- A short post on a robot's lid. It holds a hose swivel and leads the swivel's water out sideways.
- Below: a 4 mm aluminium foot plate with a 20.2 mm hole. The joint is permanent, and nothing may stand out under the plate.
- On top: a stainless spindle with a G3/8 male thread 11 mm long and a hexagonal seat, 24 mm across flats.
- At the side: a G1/4 push-in fitting with a 7 mm thread and a 17 mm hexagon, pointing at right angles to the post. It must clear the foot plate.
- Height above the foot plate: 45 mm at most.
- Water at up to 10 bar.
- Load: 25 N m of bending, from any direction.
- Rain, spray and sun.
- Make 300 a year.

A weldable metal is needed to match the foot plate, so the post is 6061, turned from bar and milled on one side. A 20 mm spigot centres it in the plate for welding and ends 1 mm short of the underside.

The body is 30 mm across, which gives the spindle a full seat. A milled flat 12 mm from the axis lets the side fitting seal squarely. The flat stops below the top, so that the upper rim stays whole.

The two threads set the height. The side port is centred at 14 mm, where the fitting's hexagon clears the plate by about 4 mm. The port's thread reaches up to 20.6 mm and the top thread comes down to 22 mm, so at 34 mm tall the two threads stay apart. The tap drill for the top thread goes deeper and nicks only the innermost turns of the side thread. A 10 mm bore joins them.

The weakest section is at the side port, with a modulus of about 1,400 mm³: 25 N m gives 18 MPa, low enough for metal softened by welding. Powder coating follows, with the threads masked.

CAD program (CadQuery, mm):

```python
"""Mast post. Water comes down its bore and leaves by the port in its flat, toward +x."""

import cadquery as cq

G14 = (13.16, 1.337)
G38 = (16.66, 1.337)
TAP_DRILL = {G14: 11.8, G38: 15.25}
LEAD = 0.5
MAST_BASE = (82, 54, 4)
POST_D, POST_H, POST_SPIGOT, POST_BORE = 30, 34, 20, 10
PORT_Z, PORT_FLAT, PORT_DEPTH = 14, 12, 8  # side outlet of the post
THREAD_L = 11
POST_DEPTH = POST_H - PORT_Z + 7


def drilled(d, depth):
    """A blind hole from z = 0 down, with the drill's point."""
    return (
        cq.Workplane("XZ")
        .polyline([(0, 0), (d / 2, 0), (d / 2, -depth), (0, -depth - 0.3 * d)])
        .close()
        .revolve(360, (0, 0), (0, 1))
    )


def pipe_port(thread, depth):
    """A blind pipe thread from z = 0 down."""
    thread_bore = cq.Workplane("XY").circle(thread[0] / 2).extrude(-depth)
    return drilled(TAP_DRILL[thread], depth + 2 * thread[1]).union(thread_bore)


low = 1 - MAST_BASE[2]
spigot = cq.Workplane("XY").circle(POST_SPIGOT / 2).extrude(low).faces("<Z").edges().chamfer(LEAD)
post = cq.Workplane("XY").circle(POST_D / 2).extrude(POST_H).faces(">Z").edges().chamfer(1).union(spigot)

# G3/8
post = post.cut(pipe_port(G38, THREAD_L + 1).translate((0, 0, POST_H)))
post = post.cut(drilled(POST_BORE, POST_DEPTH).translate((0, 0, POST_H)))

# G1/4
flat = cq.Workplane("YZ", origin=(PORT_FLAT, 0, PORT_Z)).rect(POST_D, 2 * PORT_FLAT).extrude(POST_D)
port = pipe_port(G14, PORT_DEPTH).rotate((0, 0, 0), (0, 1, 0), 90).translate((PORT_FLAT, 0, PORT_Z))
post = post.cut(flat).cut(port)

result = post
```
